Needed 100,000 times a year, this is the right half of the housing of a sprung monitor arm. It swings 40 degrees each way on a fork 20 mm wide, about a pivot pin 13.94 mm across and 26 mm long. From the pivot and the arm's middle plane, it guides a plastic slider of 16.75 mm radius between 21 and 245 mm, and at 265 mm holds a head trunnion 32 mm across that reaches 14 mm out, with a 16 x 26 x 4 mm nut from 12.2 mm out. The slider's last 39 mm are cut flat 11.65 mm above the arm's axis, and its last 28 mm are open from 4.9 mm below it, to pass what stands in the bore there. Between the two halves' rings the head is 17.5 mm in radius and 23 mm wide, and a sleeve of 9.5 mm radius for the screen's hoop stands upright in it, 8 mm ahead of the trunnion's axis. A gauge lens of 48 x 9.5 x 2 mm with a V edge sits in the roof, centred at 183.5 mm. An M6 adjusting screw lies on the arm's axis, with its head ending 12 mm behind the pivot, and takes a 5 mm key through the tail. A cable clip's 7 x 3 mm barb enters at 208 mm. The two halves carry 88 N at the head and 7 N·m of twist, a friction pad presses on the bore with 175 N, and the swing ends on the fork: on a level face 37 mm below the pivot, and on a nose 12 mm above the arm's axis, 11 to 18 mm ahead.

An open half tube can be cast with all its pockets and needs no core inside, so the shell is pressure die-cast in A380 with one flat parting, then powder-coated. The seats of the pivot pin, its screw and cap, the trunnion and the register are drawn without draft, so they are bored after casting. They and the slider's bore are masked from the powder: a coat of 0.06 to 0.08 mm would fill most of the 0.1 mm of play round the pin and the trunnion.

The outside radius is 19.5 mm and the bore 17 mm, which gives a wall of 2.5 mm and 0.25 mm of running room for the slider. The neck flares into a ring at the head. The ring has a round seat for the trunnion and a pocket that keys the nut.

The belly is slotted for the fork. The slot's rear end is cut as a heel that lands on the level face, with a pad and a rib behind it. A pad in the roof meets the fork's nose, and a web ties it to the pivot's boss, so the blow doesn't bend the thin roof.

Screws close the halves at the pivot and near the head. There this half has a round recess to register on the other, and a hexagonal pocket for an M4 nut.

CAD program (CadQuery, mm):

```python
"""Right shell."""

from math import cos, radians, sin, tan
import cadquery as cq

DRAFT = 1.5
CORE_DRAFT = 2.5
PLAY = 0.2
LIFT = 40
DROP = 40
LEAN = 2  # degrees that the bare head leans back; a screen's weight takes up the play, and sets it plumb
COLLAR_TOP = -37
FORK_W = 20
CHEEK_R = 12
PIVOT_D = 14
PIVOT_L = 26
PIVOT_SEAT = 15
PIVOT_FLAT = 5
PIVOT_SCREW_D = 5
STOP_FROM = 11
STOP_TO = 18
ARM_L, ARM_R, TAIL, BELLY_FROM, BELLY_END = 265, 19.5, -39, -34, 76
RING_IN, RING_FACE, RING_EYE_D, CAP_D = 11.8, 20.5, 19, 10.5
CLIP_X = 208
ARM_WALL, NECK_X, BORE_END, THROAT, TRACK_X, TRACK_Y = 2.5, 243, 246, (245, 8.5), 210, 12.2
TIE_AT = (225, -12)
TIE_SEAT = 7.5
TIE_R = 5.5
CLIP_BARB = (7, 3, 2)
STOP_WEB_Y, HEEL_RIB_X, HEEL_RIB_Y = 6, -29, -8.8
LENS_X = 183.5
LENS_Y = 18.1
LENS_L = 48
LENS_W = 8
LENS_T = 2
BORE_R, BELLY_W = ARM_R - ARM_WALL, FORK_W + 1
FRONT_T = 3
ADJUSTER_D = 6
KEY = 5
THRUST_T = 1
HEAD_X = -PIVOT_FLAT - THRUST_T
JOINT_R = 17.5
PAN_X = 8
TRUNNION_R = 16
TRUNNION_TOP = 14
LINER_R = 9.5
SIDE_NUT_R = 13
SIDE_NUT_W = 16
SIDE_NUT_T = 4
SIDE_NUT_Z = 12.2
SIDE_WEB = 1.6
SIDE_STUD_D = 10


def slab(x0, x1, y0, y1, height, draft):
    """A drafted block on z = 0, by its edges."""
    return (
        cq.Workplane(origin=((x0 + x1) / 2, (y0 + y1) / 2, 0))
        .rect(x1 - x0, y1 - y0)
        .extrude(height, taper=draft)
    )


def flared_slab(x0, x1, y0, y1, height, draft, z=0):
    """A block that widens upwards from z, by its lower edges."""
    grow = 2 * height * tan(radians(draft))
    return (
        cq.Workplane(origin=((x0 + x1) / 2, (y0 + y1) / 2, z))
        .rect(x1 - x0, y1 - y0)
        .workplane(offset=height)
        .rect(x1 - x0 + grow, y1 - y0 + grow)
        .loft()
    )


def cylinder(radius, height, x, y, z):
    """An upright cylinder, by the centre of its foot."""
    return cq.Workplane(origin=(x, y, z)).circle(radius).extrude(height)


def cone(foot_r, top_r, height, x, y, z):
    """An upright cone, by the centre of its foot."""
    return cq.Workplane(obj=cq.Solid.makeCone(foot_r, top_r, height, cq.Vector(x, y, z)))


def barrel(radius, x0, x1, draft, corner):
    """The left half of a cylinder along x, with drafted and rounded ends."""
    return (
        cq.Workplane("YZ", origin=(x0 - 1, 0, 0))
        .circle(radius)
        .extrude(x1 - x0 + 2)
        .intersect(slab(x0, x1, -2 * radius, 2 * radius, radius + 1, draft))
        .edges("%ELLIPSE")
        .fillet(corner)
    )


def lens_blank(grow=0):
    """A pane with a V edge all round, which the shells close on"""
    outline = cq.Sketch().rect(LENS_L + 2 * grow, LENS_W + 1.5 + 2 * grow).vertices().fillet(3)
    return (
        cq.Workplane()
        .placeSketch(outline)
        .extrude(LENS_T / 2 + 3 * grow, taper=35)
        .mirror("XY", union=True)
    )


def shell_openings():
    """Belly slot for the fork, heel that is the top stop, throat for the head, gauge window and key hole."""
    half = BELLY_W / 2
    belly = (
        cq.Workplane("XZ", origin=(0, 5 - BORE_R, 0))
        .moveTo(BELLY_END - half, half)
        .lineTo(BELLY_FROM + half * tan(radians(CORE_DRAFT)), half)
        .lineTo(BELLY_FROM, 0)
        .lineTo(BELLY_END, 0)
        .radiusArc((BELLY_END - half, half), -half - 1)
        .close()
        .extrude(2 * ARM_R)
    )
    heel = slab(-2 * ARM_R, 0, COLLAR_TOP - ARM_R, COLLAR_TOP, half, CORE_DRAFT).rotate((0, 0, 0), (0, 0, 1), -LIFT)

    # the roof runs on into a bulkhead, as far as the hoop allows
    x, y = THROAT[0] - ARM_L, THROAT[1]
    tilt, inset = radians(LEAN + DROP), PAN_X - LINER_R - 2
    brow = [
        (inset * cos(tilt) - reach * sin(tilt), inset * sin(tilt) + reach * cos(tilt))
        for reach in (2 * ARM_R, ARM_R / 2)
    ]
    outline = [
        (x, -2 * ARM_R),
        (2 * ARM_R, -2 * ARM_R),
        (2 * ARM_R, brow[0][1]),
        *brow,
        (-JOINT_R + 3, y),
        (x, y),
        (x, -2 * ARM_R),
    ]
    throat = (
        cq.Workplane(origin=(ARM_L, 0, 0))
        .placeSketch(cq.Sketch().polygon(outline).circle(JOINT_R + 0.9).clean())
        .extrude(RING_IN, taper=CORE_DRAFT)
    )

    window = lens_blank(PLAY).rotate((0, 0, 0), (1, 0, 0), -90).translate((LENS_X, LENS_Y, 0))
    key_hole = cq.Workplane("YZ", origin=(TAIL - 1, 0, 0)).circle(KEY / 2 + 1).extrude(ARM_WALL + 2)
    return belly.union(heel).union(throat).union(window).union(key_hole)


def side_nut_outline(grow=0):
    return (
        cq.Sketch()
        .circle(SIDE_NUT_R + grow)
        .rect(SIDE_NUT_W + 2 * grow, 2 * SIDE_NUT_R + 1 + 2 * grow, mode="i")
        .vertices()
        .fillet(1.5 + grow)
    )


room = (
    barrel(BORE_R, TAIL + ARM_WALL, BORE_END, DRAFT, 1)
    .cut(cone(PIVOT_D / 2 + 3, PIVOT_D / 2 + 3.4, BORE_R - FORK_W / 2, 0, 0, FORK_W / 2 + 2 * PLAY))
    .cut(cone(TIE_R, TIE_R + 0.6, BORE_R, *TIE_AT, 0))
    # lands on the fork's nose
    .cut(flared_slab(STOP_FROM, STOP_TO, CHEEK_R, ARM_R, BORE_R, DRAFT))
    # ties that pad to the pivot's boss
    .cut(flared_slab(0, STOP_TO - 1, STOP_WEB_Y, ARM_R, BORE_R, DRAFT, z=FORK_W / 2 + 2 * PLAY))
)
for front, foot in ((BELLY_FROM, -ARM_R), (HEEL_RIB_X, HEEL_RIB_Y - ARM_WALL)):  # a pad and a rib back the heel
    room = room.cut(flared_slab(TAIL, front, foot, HEEL_RIB_Y, BORE_R, CORE_DRAFT))
room = (
    room
    # leads the key to the adjusting screw, and keeps that from backing out
    .cut(flared_slab(TAIL, HEAD_X - ADJUSTER_D - 1.5, KEY / 2 + 1.2, KEY / 2 + 3.2, BORE_R, DRAFT))
    # the slider's nose bears on this track
    .cut(flared_slab(TRACK_X, ARM_L, TRACK_Y, ARM_R, BORE_R, DRAFT))
    # carries the ring's spread to the tie screw
    .cut(flared_slab(TIE_AT[0], ARM_L, -ARM_R, TIE_AT[1] + TIE_R - 0.2, BORE_R, DRAFT, z=2 * FRONT_T))
)

arm = barrel(ARM_R, TAIL, ARM_L, DRAFT, 2).cut(
    cq.Workplane(origin=(NECK_X, 0, 0)).box(2 * ARM_R, 4 * ARM_R, 4 * ARM_R, centered=(False, True, True))
)

# the neck flares into the ring
neck = (
    cq.Workplane("YZ", origin=(NECK_X, 0, 0))
    .moveTo(ARM_R, 0)
    .ellipseArc(ARM_R, ARM_R, 0, 180)
    .close()
    .workplane(offset=ARM_L - 4 - NECK_X)
    .moveTo(ARM_R + 4, 0)
    .ellipseArc(ARM_R + 4, ARM_R, 0, 180)
    .close()
    .loft()
)

ring = (
    cq.Workplane("XZ", origin=(ARM_L, 0, 0))
    .moveTo(ARM_R - 0.2, RING_IN + 1.5)
    .lineTo(ARM_R, RING_IN)
    .lineTo(0, RING_IN)
    .lineTo(0, RING_FACE)
    .lineTo(RING_EYE_D / 2 + 1.5, RING_FACE)
    .radiusArc((ARM_R - 0.2, RING_IN + 1.5), 11)
    .close()
    .revolve(360, (0, 0, 0), (0, 1, 0))
)

side_nut_seat = (
    cq.Workplane(origin=(ARM_L, 0, SIDE_NUT_Z))
    .placeSketch(
        side_nut_outline(PLAY + SIDE_NUT_T * tan(radians(CORE_DRAFT))),
        side_nut_outline(PLAY).moved(cq.Location(cq.Vector(0, 0, SIDE_NUT_T))),
    )
    .loft()
)

# window for the clip's barb
barb_l, barb_w = CLIP_BARB[0] + PLAY, CLIP_BARB[1] + PLAY
clip_window = flared_slab(
    CLIP_X - barb_l / 2, CLIP_X + barb_l / 2, -barb_w / 2, barb_w / 2, ARM_WALL + 1, CORE_DRAFT, z=BORE_R - 0.5
)

# seat of the tie screw's nut
tie_nut_r = 3.6
tie_nut_top_r = tie_nut_r + (ARM_R - TIE_SEAT) * tan(radians(CORE_DRAFT))
tie_nut_seat = (
    cq.Workplane(origin=(*TIE_AT, TIE_SEAT))
    .polygon(6, 2 * tie_nut_r / cos(radians(30)))
    .workplane(offset=ARM_R - TIE_SEAT)
    .polygon(6, 2 * tie_nut_top_r / cos(radians(30)))
    .loft()
)

shell = (
    arm.union(neck)
    .union(ring)
    .cut(room)
    .cut(shell_openings())
    # seats of trunnion, side nut and side screw
    .cut(cylinder(TRUNNION_R + PLAY / 2, TRUNNION_TOP + 0.3 - RING_IN, ARM_L, 0, RING_IN))
    .cut(cone(SIDE_STUD_D / 2 + 0.8, SIDE_STUD_D / 2 + 0.3, RING_FACE - RING_IN, ARM_L, 0, RING_IN))
    .cut(side_nut_seat)
    .cut(cone(RING_EYE_D / 2, RING_EYE_D / 2 + 0.3, 2 * ARM_WALL, ARM_L, 0, SIDE_NUT_Z + SIDE_NUT_T + SIDE_WEB))
    # pivot, its screw and the screw's cap
    .cut(cylinder(PIVOT_D / 2 + 0.075, PIVOT_L / 2, 0, 0, 0))
    .cut(cylinder(PIVOT_SCREW_D / 2 + 0.25, 2 * ARM_R, 0, 0, 0))
    .cut(cylinder(CAP_D / 2, ARM_R, 0, 0, PIVOT_SEAT))
    .cut(clip_window)
    # register and hole of the tie screw
    .cut(cylinder(4, 1.8, *TIE_AT, 0))
    .cut(cone(2.25, 2.65, TIE_SEAT + 2, *TIE_AT, -2))
    .cut(tie_nut_seat)
)

result = shell.mirror("XY")
```
